Two lead-acid batteries, 3.8 kg each, stand in a mower's steel electrics box. They must not slide on steep ground or when the machine jolts (224 N in all, in any level direction). Design what locates them on the box's floor.

Datum: the midpoint between two upright M6 bolts, which stand 76 mm apart fore and aft, pass through the floor, and pull a clamp down on both batteries.

Each battery is 151 mm fore and aft, 98 mm across and 95 mm high, with its lower edges rounded to 3 mm; their centres are 52.5 mm left and right of the datum. Free floor: 105.5 mm to each side, 89 mm ahead, 79 mm behind. Spilt water should drain away. 400 a year.

The clamp holds the batteries down, so this part only has to stop them sliding. A shallow tray does that: 2 mm DC01, laser cut, with four sides folded up, and powder coated.

Outside it is 156 × 208 mm, which fits the free floor with 1.5 mm at each side. Inside, 152 × 204 mm leaves the batteries 0.5 mm at each outer face. The sides are 20 mm high: enough to catch the cases, low enough to lift them out easily. If the whole 224 N pressed on the top edge of a shorter side, 140 mm long, its fold would see 4.5 N m on 93 mm³, or 48 MPa.

Two 6.6 mm holes, 76 mm apart, take the clamp's bolts in the 7 mm gap between the batteries, so the same bolts hold the tray. The corners are left open, which drains water and saves welding.

The model, in OpenSCAD:

```openscad
// Battery tray.

$fn = 96;
eps = 0.01;

SIDES = [-1, 1];
THIN = 2;
CLEAR = 6.6;  // clearance hole, M6
BATTERY = [151, 98, 95];
BATTERY_X = -383;
BATTERY_YS = [243, 138];
CLAMP_XS = [-345, -421];
TRAY_H = 20;
CLAMP_Y = (BATTERY_YS[0] + BATTERY_YS[1]) / 2;

t = THIN;
length = BATTERY[0];
width = BATTERY[1];
half_x = length / 2 + t + 0.5;
half_y = BATTERY_YS[0] - CLAMP_Y + width / 2 + t + 0.5;
corner = 8;  // from the tray's sides to the ends of the end walls

// A rectangle standing on the x axis, with its two lower corners rounded.
module trough(half, h, r) {
    hull() {
        for (s = SIDES)
            translate([s * (half - r), r]) circle(r);
        translate([-half, r]) square([2 * half, h - r]);
    }
}

// The section of bent sheet, t thick: a floor with a wall at each side.
module strip(t, half, h) {
    difference() {
        trough(half, h, 2 * t);
        translate([0, t]) trough(half - t, h - t + eps, t);
    }
}

// Upright cylinders from z0 to z1, at the centres, cutting through both faces.
module bore(d, z0, z1, centres) {
    for (c = centres)
        translate([c[0], c[1], z0 - eps])
            cylinder(d = d, h = z1 - z0 + 2 * eps);
}

difference() {
    union() {
        // floor and side walls
        rotate([90, 0, 0])
            linear_extrude(2 * (half_y - 2 * t), center = true)
                strip(t, half_x, TRAY_H);
        // floor and end walls
        rotate([90, 0, 90])
            linear_extrude(2 * (half_x - corner), center = true)
                strip(t, half_y, TRAY_H);
    }
    bore(CLEAR, 0, t, [for (x = CLAMP_XS) [x - BATTERY_X, 0]]);
}
```
